A servo in an underwater vehicle's flooded nose swings the bow planes through one pair of spur gears. The smaller gear is the task. Datum: the foot of the servo's spline.

- Servo shaft: 25-tooth spline, 6 mm across and 4 mm long, with an M3 thread in its end.
- Mate: a phosphor bronze wheel with 40 teeth, module 1.5, 20° pressure angle, 8 mm wide from the datum. Its teeth are cut 0.2 mm thin.
- Shaft distance: 45 mm.
- The planes turn at half the servo's speed.
- The servo stalls at 6 N m.
- Free play from the gear teeth, measured at the planes: under 1°.
- It runs in sea water without grease.
- Three a year.

Half speed on a 40-tooth wheel means 20 teeth, and 1.5 × (20 + 40)/2 gives the 45 mm between shafts. The blank is turned, the spline broached and the teeth hobbed with a standard cutter. The material is 316: it stands sea water, and running on bronze it does not gall as it would on its own kind.

At stall the teeth carry 6,000/15 = 400 N. Over the full 8 mm width, with a form factor of 0.32, that bends them at 400/(8 × 1.5 × 0.32) = 104 MPa, about half of 316's yield.

The flanks are weaker than the roots. Where the pitch circles touch, their radii are 5.1 and 10.3 mm, and by Hertz's formula 400 N presses them together at about 630 MPa. Soft 316 starts to yield in such a contact at about 1.7 × 205 = 350 MPa, so repeated stalls will dent the teeth. The pair bears stall for moments only. For lasting work the servo must be held to 1 N m, or 2 N m at the planes, which brings the pressure down to 630/√6 = 260 MPa.

The teeth are 0.2 mm thin like the wheel's, so grit and small errors in shaft distance do not jam the mesh. Together that is 0.4 mm at 30 mm radius, or 0.8° at the planes.

The spline fills the first 4 mm. A 1.5 mm web takes the M3 screw, whose head sinks into an 8 mm socket.

The part in CadQuery (millimetres):

```python
"""Bow pinion."""

from math import acos, cos, degrees, pi, radians, sin, tan
import cadquery as cq

SPLINE_D = 6
SPLINE_ROOT_D = 5.4
SPLINE_TEETH = 25
SPLINE_L = 4
HUB_WEB = 1.5
GEAR_MODULE = 1.5
PINION_TEETH = 20
GEAR_W = 8
BACKLASH = 0.2
PINION_SOCKET_R = 4
CLEAR = {3: 3.4, 4: 4.5, 5: 5.5, 6: 6.6, 8: 9, 12: 13}
CHAMFER = 0.4


def polar(r, angle):
    return (r * cos(radians(angle)), r * sin(radians(angle)))


def round_of(count, first=0):
    return [first + k * 360 / count for k in range(count)]


HUB_FLOOR = SPLINE_L + HUB_WEB


def spline_corners():
    """The hobby servos' standard 25-tooth spline."""
    return [polar(d / 2, angle + turn) for angle in round_of(SPLINE_TEETH) for d, turn in ((SPLINE_D, 0), (SPLINE_ROOT_D, 180 / SPLINE_TEETH))]


def gear_outline(teeth):
    """Involute teeth of 20 degrees, the first on +x."""
    pitch_r = GEAR_MODULE * teeth / 2
    base, root, tip = pitch_r * cos(radians(20)), pitch_r - 1.25 * GEAR_MODULE, pitch_r + GEAR_MODULE
    involute = lambda r: tan(acos(base / r)) - acos(base / r)
    half = lambda r: degrees((pi * GEAR_MODULE / 2 - BACKLASH) / (2 * pitch_r) + involute(pitch_r) - involute(max(r, base)))
    radii = [root + (tip - root) * k / 5 for k in range(6)]
    outline = cq.Workplane("XY").moveTo(*polar(root, -half(root)))
    for angle in round_of(teeth):
        rising = [polar(r, angle - half(r)) for r in radii]
        falling = [polar(r, angle + half(r)) for r in reversed(radii)]
        outline = (
            outline.spline(rising[1:], includeCurrent=True)
            .threePointArc(polar(tip, angle), falling[0])
            .spline(falling[1:], includeCurrent=True)
            .threePointArc(polar(root, angle + 180 / teeth), polar(root, angle + 360 / teeth - half(root)))
        )
    return outline.close()


# the hub's bore, before the spline is broached
bore = (
    cq.Workplane("XZ")
    .polyline([
        (0, 0),
        (SPLINE_ROOT_D / 2 + CHAMFER, 0),
        (SPLINE_ROOT_D / 2, CHAMFER),
        (SPLINE_ROOT_D / 2, SPLINE_L),
        (CLEAR[3] / 2, SPLINE_L),
        (CLEAR[3] / 2, HUB_FLOOR),
        (PINION_SOCKET_R, HUB_FLOOR),
        (PINION_SOCKET_R, GEAR_W - CHAMFER),
        (PINION_SOCKET_R + CHAMFER, GEAR_W),
        (0, GEAR_W),
    ])
    .close()
    .revolve(360, (0, 0), (0, 1))
)

spline = cq.Workplane("XY").polyline(spline_corners()).close().extrude(SPLINE_L)

result = gear_outline(PINION_TEETH).extrude(GEAR_W).cut(bore).cut(spline)
```
